Inside a 400 bar injection valve, this shaft presses a 17 mm rotor seal forward with 2,480 N from disc springs and turns it 60° between stops, using 1.55 N m of the motor's 3. Behind the stator's face lie the seal's back at 3 mm, a thrust bearing of 10 mm bore at 8 mm, a 10 mm guide bore from 22.5 to 36 mm, a 3 mm stop pin's axis at 33.5 mm, a coupling slot 7 mm wide from 38.5 mm and the motor's shaft at 45 mm; the housing round the seal is 24.2 mm wide. Seen from the front with the slot's walls at 0 and 180°, the stop pin points to 30° and three 2 mm pins drive the seal at 60, 180 and 300°, 6.2 mm from the axis; solvent may leak past, and 400 shafts are needed a year.

The shaft carries thrust at one end and torque along its length, so it is a flat head on a slim stem, turned in one piece from 303 stainless, which stands a leak of solvent.

The head is 18 mm across, enough to back the whole seal, and 5 mm thick, which fills the space to the bearing.

Three holes of 1.98 mm go through the head and grip the seal's pins. At equal angles they let the seal go on in any of three ways. In use each pin carries 1,550 / (3 x 6.2) = 83 N.

The stem is 9.96 mm, so it turns and slides in the 10 mm bores. A 2.97 mm cross hole holds the stop pin in the shaft itself, so play in the coupling doesn't shift the seal's end positions.

Two flats, 6.9 mm apart, slide in the coupling's slot, and the shaft ends 0.5 mm short of the motor's.

CAD program (FreeCAD, mm):

```python
"""Valve shaft."""

import math

import FreeCAD as App
import Part
from FreeCAD import Vector

STOP_Z = -33.5
STOP_ANGLES = (30, 90)
SHAFT_END = -44.5
DRIVE_SLOT = (7, 6.5)
SHAFT_FLATS = (DRIVE_SLOT[0] - 0.1, DRIVE_SLOT[1])
DOWN = Vector(0, 0, -1)


def polar(r, angle, z=0):
    return Vector(r * math.cos(math.radians(angle)), r * math.sin(math.radians(angle)), z)


SEAL_PINS = [polar(6.2, a) for a in (60, 180, 300)]  # each way that the seal goes on joins the same ports
VALVE_SENSORS = [(polar(16.5, a, STOP_Z), polar(-1, a)) for a in STOP_ANGLES]  # see the stop pin's end


def block(x, y, z):
    return Part.makeBox(x[1] - x[0], y[1] - y[0], z[1] - z[0], Vector(x[0], y[0], z[0]))


def drill(places, d, depth=8):
    """Cylinders that go into the work from each (point, direction)."""
    return [Part.makeCylinder(d / 2, depth, point, way) for point, way in places]


def valve_shaft_blank():
    head = Part.makeCylinder(9, 5, Vector(0, 0, -8))
    stem = Part.makeCylinder(4.98, -8 - (SHAFT_END + 0.5), Vector(0, 0, SHAFT_END + 0.5))
    tip = Part.makeCone(4.5, 4.98, 0.5, Vector(0, 0, SHAFT_END))
    return head.multiFuse([stem, tip]).removeSplitter()


cuts = []
for side in (-1, 1):
    cuts.append(block(sorted((side * SHAFT_FLATS[0] / 2, side * 6)), (-6, 6), (SHAFT_END, SHAFT_END + SHAFT_FLATS[1])))
cuts += drill([(p, DOWN) for p in SEAL_PINS], 1.98)
cuts += drill(VALVE_SENSORS[:1], 2.97, 25)

shaft = valve_shaft_blank()
for tool in cuts:
    shaft = shaft.cut(tool)

result = shaft.removeSplitter()
Part.show(result)
```
